This shell of a robot's largest joint, 1000 a year, sees splash, knocks, 802 N m of torque and 810 N m of tilt. From the crossing of its axes, the drive's Ø168 flange seats 63 mm towards the output, under 12 M6 screws on Ø156, from 15°, with 10 mm for thread, and a Ø4 dowel on the port side; its Ø140 body points to the cap, a 170 by 3 mm shaft seal ends at 96 mm beside a loose ring of Ø174.4 bore, and the next link turns at 97 mm. Sideways, a Ø163.94 spigot, 20 mm long, seats at 101 mm with a 1.5 mm O-ring round its chamfered end, 16 radial M6 countersunk screws, a Ø4 dowel on the cap side and a 2 mm rubber band, flush at Ø180; the cap's gasket lies on the shell's Ø180 rim, which crosses the axis at 63.5 mm, rising 20° towards the port, the cap's lip reaches 1.8 mm down over the barrel with 0.3 mm play, and a Ø7 cable runs 79.5 mm off-axis towards the port and up to 7.5 mm aside.

Two barrels that cross, with a ring inside for the drive, are a casting's shape. I cast A356 in a permanent die with a core, then machine the seats and paint the outside. A thousand a year pay for that die.

The barrel is Ø180 with a 6 mm wall. Its room of Ø168 lets the cable past with 0.6 mm to spare. The drive enters from the output side through a Ø168.4 mouth and lands on a ring 14 mm thick, which is threaded right through. At 802 N m each screw holds 802 / 0.078 / 12 = 860 N.

The mouth ends in a nose of Ø174 for the loose ring, with the shaft seal's seat inside it. The side port ends in a skirt with a Ø164 bore and a 6 mm wall, countersunk for the radial screws and slotted for the dowel. Rounded blends join the barrels, tight in the corner and wider towards the flanks. Small dimples beside the seams mark the joint's zero.

CAD program (CadQuery, mm):

```python
"""Large housing."""

import math
import cadquery as cq

SLANT = 20  # of the cap's seam
RISE = math.tan(math.radians(SLANT))
GAP = 1  # between two links
SEAM_SEAL_H = 3
LEAD_IN = 0.5
PILOT = 3  # length of a centring recess
NOSE = 3
PORT_STEP = 0.2  # a port's radius under its barrel's
CROTCH_SINK, CROTCH_SPREAD = 0.5, 0.55
SEAT = 5  # width of the face on which a spigot stops
GEAR_SCREWS = 12  # in a reducer's flange
PIN_D = 4
LONG_DIAMOND_D, LONG_DIAMOND_LENGTH, LONG_DIAMOND_DEPTH = 4, 14, 9  # depth is that of the press
TAIL_PLAY = 0.1
MARK_D, MARK_BACK = 4, 7  # zero marks beside the seams

# The large port
r, length, band, spigot = 90, 20, 2, 82
screw, screw_count = 6, 16

# The large joint: z along its axis toward the cap, and x along its side port
front, port_seat, nose_r, wall, seam, blend = 96, 101, 87, 6, 63.5, 8
gear_od, gear_pcd, gear_m, output_z = 168, 156, 6, 31
carrier_d, carrier_flange, gear_ring = 140, 6, 14
seal_d = 170

reach = port_seat + length + GAP  # to the nose of the next joint
z_output = -front - GAP - PILOT
z_gear = z_output + output_z
z_seat = z_gear + carrier_flange
mouth = gear_od / 2 + 0.2

CLEAR = {3: 3.4, 4: 4.5, 5: 5.5, 6: 6.6}
SUNK_HEAD, SUNK_BELOW = 2.24, 0.4  # ISO 10642: head over thread, and how far it lies under a round face


def skirt():
    """The sleeve that takes a spigot, with the slot for its pin."""
    outer = r - band
    sleeve = (
        cq.Workplane("XZ")
        .polyline([
            (spigot, -1),
            (outer, -1),
            (outer, length - LEAD_IN),
            (outer - LEAD_IN, length),
            (spigot + LEAD_IN, length),
            (spigot, length - LEAD_IN),
        ])
        .close()
        .revolve(360, (0, 0, 0), (0, 1, 0))
    )
    pin_z = length - PIN_D - 1
    slot = cq.Workplane("XY", origin=(spigot, 0, pin_z - PIN_D / 2 - LEAD_IN)).box(
        4 * SEAT, PIN_D + 0.1, length, centered=(True, True, False)
    )
    sleeve = sleeve.cut(slot)

    hole_r = CLEAR[screw] / 2
    sink_r = SUNK_HEAD * screw / 2 + SUNK_BELOW
    sunk_hole = (
        cq.Workplane("XY", origin=(0, 0, length / 2))
        .polyline([
            (spigot - 0.8, 0),
            (spigot - 0.8, hole_r),
            (outer - sink_r + hole_r, hole_r),
            (outer + 0.5, sink_r + 0.5),
            (outer + 0.5, 0),
        ])
        .close()
        .revolve(360, (0, 0, 0), (1, 0, 0))
    )
    for k in range(screw_count):
        sleeve = sleeve.cut(sunk_hole.rotate((0, 0, 0), (0, 0, 1), (k + 0.5) * 360 / screw_count))
    return sleeve


def crotch(side):
    """The blend between barrel and port: tight in the corner, and wide toward the flanks."""
    sunk_r, wires = r - CROTCH_SINK, []
    for k in range(-8, 9):
        y, w = sunk_r * math.sin(k * math.pi / 16), sunk_r * math.cos(k * math.pi / 16)
        radius = blend + (sunk_r - w) * CROTCH_SPREAD
        bulge = w + radius * (1 - math.sqrt(0.5))
        wires.append(
            cq.Workplane("XZ", origin=(0, y, 0))
            .moveTo(w + radius, side * w)
            .threePointArc((bulge, side * bulge), (w, side * (w + radius)))
            .lineTo(w - 3, side * (w - 3))
            .close()
            .val()
        )
    return cq.Workplane(obj=cq.Solid.makeLoft(wires))


def housing_tee():
    """Barrel, port and their blends, longer than needed at all three ends."""
    barrel = cq.Workplane("XY", origin=(0, 0, -front - r / 2)).circle(r).extrude(front + seam + 1.5 * r)
    port = cq.Workplane("YZ").circle(r - PORT_STEP).extrude(reach + r / 2)
    return barrel.union(port).union(crotch(1)).union(crotch(-1))


def housing_room():
    """The room for the drive, and the window to the side port."""
    inner, back, top = r - wall, z_seat + gear_ring, seam + r * RISE + 2
    bore, seal = carrier_d / 2, seal_d / 2

    port_bore = cq.Workplane("YZ").circle(spigot - SEAT).extrude(reach)
    barrel = cq.Workplane("XY").cylinder(2 * r, r - 1).rotate((0, 0, 0), (0, 0, 1), 180)
    above_ring = cq.Workplane("XY", origin=(0, 0, back + 2)).box(
        4 * r, 2 * r, 2 * r, centered=(True, True, False)
    )
    window = port_bore.cut(barrel).edges("%BSPLINE").fillet(2).union(port_bore.intersect(above_ring))

    room = (
        cq.Workplane("XZ")
        .moveTo(0, -front - 1)
        .lineTo(seal + LEAD_IN + 1, -front - 1)
        .lineTo(seal, LEAD_IN - front)
        .lineTo(seal, SEAM_SEAL_H - front)
        .lineTo(mouth, SEAM_SEAL_H - front)
        .lineTo(mouth, z_seat)
        .lineTo(bore + LEAD_IN, z_seat)
        .lineTo(bore, z_seat + LEAD_IN)
        .lineTo(bore, back)
        .lineTo(inner - 2, back)
        .tangentArcPoint((2, 2))
        .lineTo(inner, top)
        .lineTo(0, top)
        .close()
        .revolve(360, (0, 0, 0), (0, 1, 0))
    )
    return room.union(window)


def dimple(place, out):
    """A zero mark: a cone sunk into the face at this place."""
    slope = math.tan(math.radians(30))
    depth = MARK_D / 2 * slope
    apex = cq.Vector(*place) - cq.Vector(*out) * depth
    return cq.Workplane(
        obj=cq.Solid.makeCone(0, MARK_D / 2 + 0.5 / slope, depth + 0.5, apex, cq.Vector(*out))
    )


# Trimmed at the nose, at the port's seat and along the slanted seam
limits = (
    cq.Workplane("XZ", origin=(0, 2 * r, 0))
    .polyline([
        (-2 * r, NOSE - front),
        (port_seat, NOSE - front),
        (port_seat, seam + port_seat * RISE),
        (-2 * r, seam - 2 * r * RISE),
    ])
    .close()
    .extrude(4 * r)
)
nose = cq.Workplane("XY", origin=(0, 0, -front)).circle(nose_r).extrude(NOSE).edges("<Z").chamfer(LEAD_IN)
port_place = cq.Location(cq.Plane(origin=(port_seat, 0, 0), xDir=(0, 0, 1), normal=(1, 0, 0)))

housing = (
    housing_tee()
    .intersect(limits)
    .union(nose)
    .union(cq.Workplane(obj=skirt().val().moved(port_place)))
    .cut(housing_room())
)

# The bolt circle that reducer, carrier and housing share, with its pin at 0 degrees
gear_screws = (
    cq.Workplane("XY", origin=(0, 0, z_seat - 0.5))
    .polarArray(gear_pcd / 2, 180 / GEAR_SCREWS, 360, GEAR_SCREWS)
    .circle(gear_m / 2)
    .extrude(gear_ring + 1)
)
gear_pin = (
    cq.Workplane("XY", origin=(gear_pcd / 2, 0, z_seat - 0.5))
    .circle((LONG_DIAMOND_D + TAIL_PLAY) / 2)
    .extrude(LONG_DIAMOND_LENGTH - LONG_DIAMOND_DEPTH + 1 + 0.5)
)
housing = housing.cut(gear_screws).cut(gear_pin)

housing = housing.cut(dimple((0, r, MARK_BACK - front), (0, 1, 0)))
housing = housing.cut(dimple((port_seat - MARK_BACK + NOSE, PORT_STEP - r, 0), (0, -1, 0)))

result = housing
```
